Design the body of a weatherproof box for a trailer's air supply. Two flat end walls and a lid are added to it.

- It stands on two 40 mm square tubes that run across the trailer, 240 mm apart. Four M8 bolts hold it, 120 mm apart along each tube.
- A third tube, 40 mm wide and with its top level with theirs, slants under the outer part of the floor. Its centre line passes 200 mm outward of the middle of the bolts, and runs 30° inward towards the front.
- Room from the middle of the bolts: 115 mm towards the trailer's middle, 260 mm outward, 320 mm along the trailer, 300 mm high, lid included.
- Inside: a compressor, 150 mm high, on M5 feet at 70 × 140 mm; a contactor with M5 holes 52 mm apart; a valve block, 90 × 32 mm, with two M5 holes 66 mm apart in length and 22 mm across; a circuit board on four pillars at 80 × 50 mm.
- The compressor draws 65 L/min from inside. Road spray comes from the front.
- Water must not stand inside. The lid comes off for service.
- 24 a year.

Floor, front and rear wall are one strip of 1.5 mm DC01, folded twice into a trough 300 mm long, 347 mm wide and 250 mm high. The open ends let the brake fold it without trapping the work; the end walls are welded on, and the whole is powder coated.

Compressor, contactor and valve block are screwed from below through 5.5 mm holes, so nothing needs brackets. The board's pillars press into 4.2 mm holes. The 9 mm bolt holes lie off centre, because there is more room outward.

The intake is four slots of 160 × 6 mm in the rear wall, away from the spray. They open about 38 cm², so the air enters at only 0.3 m/s and lifts little water. Two 8 mm holes, each 28.5 mm from an end of the floor, drain what does get in. At 15 mm from the end, the outer one would lie wholly above the slanted tube, and water would leave it only through the wedge at that tube's rounded edge, which dirt can fill. At 28.5 mm it clears the tube by 3 mm. Each wall has two 9 mm holes, 17 mm below the rim, for rivet nuts that take the lid's screws, since the sheet is too thin to tap.

The part in OpenSCAD (millimetres):

```openscad
// Air box.
//
// The origin lies under the middle of the floor; x points forward and y towards the trailer's middle. The middle of the bolts is at x = 0, y = 70.

$fn = 96;
eps = 0.01;

SIDES = [-1, 1];  // right (-y) and left (+y)

function corners(x, y) = [for (i = SIDES, j = SIDES) [i * x, j * y]];

DRAIN = 8;
LID_NUT_HOLE = 9;
MAST_X = 1360;
SHEET = 1.5;
LID_SCREW_DROP = 17;
AIR_BOX = [300, 347, 250];  // length, width, height
AIR_BOX_AT = [1310, -425];
AIR_LID_Y = [-110, 110];
BEARER_X = 120;
AIR_BOX_BOLT_Y = [10, 130];
COMPRESSOR_AT = [-55, 10];
COMPRESSOR_FEET = corners(35, 70);
CONTACTOR_AT = [-60, -115];
CONTACTOR_SCREWS = [-26, 26];
MANIFOLD_AT = [MAST_X - AIR_BOX_AT[0], 0];
MANIFOLD_SCREWS = [[12, -11], [78, 11]];  // along, across
BOARD_AT = [75, -115];
BOARD_SCREWS = corners(40, 25);

// Compressor, contactor and manifold are screwed from below.
AIR_BOX_FLOOR_SCREWS = concat(
    [for (p = COMPRESSOR_FEET) COMPRESSOR_AT + p],
    [for (x = CONTACTOR_SCREWS) CONTACTOR_AT + [x, 0]],
    [for (p = MANIFOLD_SCREWS) MANIFOLD_AT + [-p[1], p[0]]]
);

// Hole through the floor.
module bore(at, d) {
    translate([at[0], at[1], -eps])
        cylinder(d = d, h = SHEET + 2 * eps);
}

// Rectangle standing on y = 0, with its lower corners rounded.
module channel(across, height, radius) {
    hull() {
        for (s = SIDES)
            translate([s * (across / 2 - radius), radius])
                circle(radius);
        translate([-across / 2, radius])
            square([across, height - radius]);
    }
}

// Floor, front and rear wall of a box, with holes for the rivet nuts on whose heads the lid is clamped.
module trough(size, lid_screws) {
    difference() {
        rotate([90, 0, 0])
            linear_extrude(size[1], center = true)
                difference() {
                    channel(size[0], size[2], 2 * SHEET);
                    translate([0, SHEET])
                        channel(size[0] - 2 * SHEET, size[2], SHEET);
                }
        for (y = lid_screws)
            translate([0, y, size[2] - LID_SCREW_DROP])
                rotate([0, 90, 0])
                    cylinder(d = LID_NUT_HOLE, h = size[0] + 2 * eps, center = true);
    }
}

// Slot along y, cut through the rear wall.
module slot(length, width) {
    rotate([90, 0, 90])
        linear_extrude(SHEET + 2 * eps)
            hull()
                for (s = SIDES)
                    translate([s * (length - width) / 2, 0])
                        circle(d = width);
}

difference() {
    trough(AIR_BOX, AIR_LID_Y);
    for (s = SIDES) {
        for (y = AIR_BOX_BOLT_Y)
            bore([s * BEARER_X, y], 9);
        bore([40 - BEARER_X, s * (AIR_BOX[1] / 2 - 28.5)], DRAIN);  // the outer one clears the slanted tube by 3
    }
    for (at = AIR_BOX_FLOOR_SCREWS)
        bore(at, 5.5);
    for (p = BOARD_SCREWS)
        bore(BOARD_AT + p, 4.2);
    // the compressor's intake faces away from road spray
    for (i = [0:3])
        translate([-AIR_BOX[0] / 2 - eps, 0, 80 + (i - 1.5) * 14])
            slot(160, 6);
}
```
